- Holds a slim camera mast upright on a drone's deck.
- The mast is a tube, 8 mm outside, with a 1.5 mm wall. It must come out for transport, and its heading must be adjustable.
- Datum: the mast's axis on the deck's top face. Three M3 threads lie under the deck on a radius of 11.5 mm, at 60°, 180° and 300°.
- Mast and camera head weigh about 50 g; the head's centre is 150 mm above the deck.
- Rotors shake the deck at 50 to 52 Hz in a hover and up to 73 Hz at full thrust, so play at the foot would blur the picture.
- Humid air. 5 a year.

The weight is slight, but any looseness at the foot is magnified at the camera. So the foot is one solid piece of 6061. Boss, flange and socket are turned in one chucking, and the underside is then faced; after that it is drilled and anodised.

The socket is 8.1 mm wide and 19 mm deep, more than twice the tube's diameter, above a 3 mm floor. An M3 set screw 15 mm up presses the tube against the far wall and takes out the 0.1 mm of play. When it is loosened, the mast turns or lifts out.

The boss is 16 mm across. Its wall of 3.95 mm takes the whole thread of a 4 mm set screw. It also leaves 0.6 mm beside the 5.7 mm heads of the flange screws. The flange, 32 x 3 mm, reaches past those heads all round.

CAD program (CadQuery, mm):

```python
"""Mast foot."""

import cadquery as cq

M3 = 3
M3_CLEAR = 3.4
LEAD_IN, EDGE = 0.3, 0.5  # chamfers
FOOT_FLANGE, FOOT_BOSS, FOOT_BORE, FOOT_FLOOR, FOOT_BOLT, FOOT_GRUB = (32, 3), (16, 22), 8.1, 3, 11.5, 15


def turned(profile):
    """A solid of revolution about z, from its (radius, z) corners."""
    return cq.Workplane("XZ").polyline(profile).close().revolve(360, (0, 0), (0, 1))


flange, boss, top, bore = FOOT_FLANGE[0] / 2, FOOT_BOSS[0] / 2, FOOT_BOSS[1], FOOT_BORE / 2
foot = turned([(0, 0), (flange, 0), (flange, FOOT_FLANGE[1]), (boss, FOOT_FLANGE[1]), (boss, top - EDGE), (boss - EDGE, top), (bore + LEAD_IN, top), (bore, top - LEAD_IN),
               (bore, FOOT_FLOOR), (0, FOOT_FLOOR)])
bolts = cq.Workplane("XY").polarArray(FOOT_BOLT, 60, 360, 3).circle(M3_CLEAR / 2).extrude(FOOT_FLANGE[1])
grub = cq.Workplane("YZ", origin=(0, 0, FOOT_GRUB)).circle(M3 / 2).extrude(FOOT_BOSS[0])

result = foot.cut(bolts).cut(grub)
```
